Inside each cast-resin bushing of a 12 kV switchgear lies a thin brass tube that picks up a small voltage signal. This part brings the signal out to a wire.

Radii are from the bushing's axis.
- The tube runs from radius 22 to 23 mm and has an 8.1 mm cross hole. The part is joined to it before the resin is cast round both.
- The live copper stem inside the tube has a radius of 13 mm. The resin between stem and tube must not be reduced.
- The resin's outer surface is at radius 35 mm.
- Outside, an M4 × 6 screw holds a ring lug 0.8 mm thick.
- Along the axis there is 20 mm between a clamping plate and the cable connector.
- The current is well under 1 mA.
- 3,600 a year are needed.

With so little current, the part is sized by its screw and by the resin round it. It is a plain brass pin, 8 mm across and 14 mm long, turned from bar and parted off. Brass solders well to the brass tube, and C360 cuts and taps cleanly.

The pin's foot lies flush with the bore of the tube, at radius 22 mm. If it stood further in, it would cut into the 9 mm of resin that separates it from the live stem. Its outer end reaches radius 36 mm, 1 mm proud of the resin, so the lug is clamped on metal.

The M4 thread is 7 mm deep. The screw enters 5.2 mm, as the lug takes 0.8 mm of its length. The hole is blind and leaves almost 5 mm solid at the foot, so resin can't run into the thread from inside during casting.

The model, in build123d:

```python
"""Screen terminal. Origin: the middle of its foot, 22 mm from the bushing's axis; z points outward."""

from functools import cache
from build123d import *

ZERO = (0, 0)
GAS_THREAD = 13.16  # G1/4
PITCH = {3: 0.5, 4: 0.7, 6: 1, 8: 1.25, 10: 1.5, 12: 1.75, GAS_THREAD: 1.337, 14: 1.5, 16: 2}
TAP_DRILL = {3: 2.5, 4: 3.3, 6: 5, 8: 6.8, 10: 8.5, 12: 10.2, GAS_THREAD: 11.8, 14: 12.5, 16: 14}
SCREEN_TAP_D = 8
SCREEN_TAP_H = 14


def drill(spots, d, plane=Plane.XY, span=(-1500, 1500)):
    with BuildSketch(plane.offset(span[0])) as holes:
        with Locations(*spots):
            Circle(d / 2)
    extrude(holes.sketch, span[1] - span[0], mode=Mode.SUBTRACT)


def tapped(size, mouth, end, spots=(ZERO,), plane=Plane.XY):
    """Blind threads from the mouth to their end, drilled three pitches deeper."""
    beyond = 3 * PITCH[size] * (1 if end > mouth else -1)
    drill(spots, size, plane, sorted((mouth, end)))
    drill(spots, TAP_DRILL[size], plane, sorted((mouth, end + beyond)))


def boss(spots, d, span, plane=Plane.XY):
    with BuildSketch(plane.offset(span[0])) as rounds:
        with Locations(*spots):
            Circle(d / 2)
    extrude(rounds.sketch, span[1] - span[0])


@cache
def make_screen_terminal():
    with BuildPart() as part:
        boss([ZERO], SCREEN_TAP_D, (0, SCREEN_TAP_H))
        tapped(4, SCREEN_TAP_H, SCREEN_TAP_H / 2)
    return part.part


result = make_screen_terminal()
```
